The first and last of six AA cells in a toy's battery tray each need a terminal that a lead can be soldered to. Datum: the cell's axis on the inside of the tray's end wall, Y up.

- Wall: a 2 mm rivet on the axis clamps the part. At one cell it also holds a spring, at the other its own head is the contact stud.
- Tray floor: top at Y -7.15, underside at Y -8.55, with a slot 3.8 wide and 1 deep against the wall.
- The lead is soldered under the floor. The deck lies at Y -11.85 and must not be touched.
- Neighbouring cells' contacts are 15 mm away.
- Current: 1.2 A at most.
- It must not turn while the rivet is set, nor tarnish indoors.
- 6,000 a year, two to a tray.

A flat blank is enough, as wall, slot and solder point lie in one plane. It is stamped from 0.3 mm brass, which conducts and solders well, and nickel-plated against tarnish. One die cuts outline and both holes, with no bend.

The upper part is 7.5 mm wide with a round top and a 2.1 mm hole for the rivet. It narrows to a tail of 3.6 mm, which fits the floor's slot with 0.2 mm of play and stops the tag from turning. The shoulders stand on the floor at Y -7.15, so the hole comes level with the rivet's by itself.

The tail ends at Y -11.6, 0.25 mm above the deck. Its 1.2 mm eye lies wholly below the floor, where an iron can reach it. Beside the eye 2.4 x 0.3 = 0.72 mm² is left, which carries 1.2 A at 1.7 A/mm².

CAD program (build123d, mm):

```python
"""Contact tag. Its shoulders stand on the tray's floor."""

from build123d import *

CELL_D = 14.3
CONTACT_T, CONTACT_D, CONTACT_TAIL, TAIL_HALF, SOLDER_EYE = 0.3, 7.5, 9.8, 1.8, 1.2
TAG_HALF = [(TAIL_HALF, -CONTACT_TAIL - TAIL_HALF, 1.2), (TAIL_HALF, -CELL_D / 2, 0.2), (CONTACT_D / 2, -CELL_D / 2, 0.5), (CONTACT_D / 2, CONTACT_D / 2, 3.5)]
TAG_CORNERS = TAG_HALF + [(-x, y, radius) for x, y, radius in TAG_HALF[::-1]]
RIVET_HOLE = 2.1
corners = TAG_CORNERS
holes = [((0, 0), RIVET_HOLE), ((0, -CONTACT_TAIL), SOLDER_EYE)]

with BuildPart() as plate:
    with BuildSketch() as outline:
        Polygon(*[(x, y) for x, y, radius in corners], align=None)
        for x, y, radius in corners:
            fillet(outline.vertices().sort_by_distance((x, y, 0))[0], radius)
        for place, diameter in holes:
            with Locations(place):
                Circle(diameter / 2, mode=Mode.SUBTRACT)
    extrude(amount=CONTACT_T, dir=(0, 0, 1))

result = plate.part
```
